- Upper end of a thin connecting rod that swings a wing lever at 30 Hz.
- Datum: the centre of the lever's pin.
- Pin: steel, 0.5 mm diameter, with 1.05 mm between the lever's boss (1.2 mm across) and the pin's head (1 mm across).
- Rod: carbon, 0.5 mm diameter. Its end must stop 2.2 mm from the datum, because that sets the linkage's length.
- During each turn the rod leans between 1° and 12.7° from square to the pin, always to the same side. The lever also swings 47° about its own hinge.
- Push and pull: 0.5 N running, 2.5 N if the wing jams.
- Oiled by hand; wear here lets the wings collide.
- Ten a year, two per aircraft.

A rod that always leans one way needs a hole that leans too. The hole is drilled 6.5° askew, near the mean, so the eye only has to tilt about 6° each way.

It starts as brass tube, 0.9 mm across with a 0.3 mm wall. One end is pressed flat to 0.6 mm, which makes a solid tongue for the pin. Brass takes the pressing and runs well on steel.

The hole is 0.55 mm. Countersinks from both faces leave a bearing land of 0.3 mm: short enough to tilt, and the hollows hold oil. Running pressure is 0.5 / (0.3 × 0.5) = 3.3 MPa. At full lean the tongue takes up about 0.86 mm of the 1.05 mm under the pin's head.

The round end is drilled 0.55 mm for the rod, down to a conical floor. The rod seats there, 2.2 mm from the pin.

The part in build123d (millimetres):

```python
"""Rod eye, drawn upside down: the origin is the centre of the lever's pin, and +z runs down the rod."""

from math import pi, radians, tan
from build123d import *

GLUE = 0.05  # play in a glued round seat
SNUG = 0.02  # slit left of the tube's bore where the flat begins
RUN = 0.05  # play in a plain bearing
LEAD_IN = 0.1  # the rod's hole is this much wider at its mouth
PIN_D = 0.5
EYE_D, EYE_L, EYE_FLAT, EYE_AT = 0.9, 5, 1.6, 0.7
EYE_WALL, EYE_HOLE = 0.3, PIN_D + RUN  # thick tube, for a wide bearing and a floor under the rod
EYE_TAPER_END = EYE_FLAT + 1.2 * EYE_D - EYE_AT
EYE_FLOOR, DRILL_POINT = 2.2, 118  # this far from the pin's hole, where the tube is round, the rod seats on the drill's cone
ROD_EYE_LAND = 0.3
ROD_EYE_SKEW = 6.5
CONROD_D = 0.5
EYE_SOCKET_D = CONROD_D + GLUE
EYE_SOCKET_L = EYE_L - EYE_AT - EYE_FLOOR - GLUE / 2 / tan(radians(DRILL_POINT / 2))  # at the full diameter
HIGH = (Align.CENTER, Align.CENTER, Align.MAX)
SIDES = (-1, 1)  # the tongue's two faces
land = ROD_EYE_LAND
skew = ROD_EYE_SKEW

flat_w, bore = pi * (EYE_D - EYE_WALL) / 2 + EYE_WALL, EYE_D - 2 * EYE_WALL
flat_end, taper_end = Plane.XY.offset(EYE_FLAT - EYE_AT), Plane.XY.offset(EYE_TAPER_END)
with BuildPart() as part:
    with BuildSketch(flat_end):
        SlotOverall(flat_w, 2 * EYE_WALL, rotation=90)
    with BuildSketch(taper_end):
        Circle(EYE_D / 2)
    loft()
    with BuildSketch(flat_end):
        SlotOverall(pi * bore / 2, SNUG, rotation=90)
    with BuildSketch(taper_end):
        Circle(bore / 2)
    loft(mode=Mode.SUBTRACT)
    with BuildSketch(flat_end):
        SlotOverall(flat_w, 2 * EYE_WALL, rotation=90)
    extrude(amount=-EYE_FLAT)
    with BuildSketch(taper_end):
        Circle(EYE_D / 2)
        Circle(bore / 2, mode=Mode.SUBTRACT)
    extrude(amount=EYE_L - EYE_AT - EYE_TAPER_END)
    with Locations((0, 0, EYE_L - EYE_AT)):
        CounterSinkHole(EYE_SOCKET_D / 2, (EYE_SOCKET_D + LEAD_IN) / 2, EYE_SOCKET_L, 90)
    with Locations((0, 0, EYE_L - EYE_AT - EYE_SOCKET_L)):
        Cone(0, EYE_SOCKET_D / 2, EYE_SOCKET_D / 2 / tan(radians(DRILL_POINT / 2)), align=HIGH, mode=Mode.SUBTRACT)
    with Locations(*[Rot(0, side * 90 - skew, 0) * Pos(0, 0, land / 2 + EYE_WALL) for side in SIDES]):
        CounterSinkHole(EYE_HOLE / 2, EYE_HOLE / 2 + EYE_WALL, land + EYE_WALL, 90)

result = part.part
```
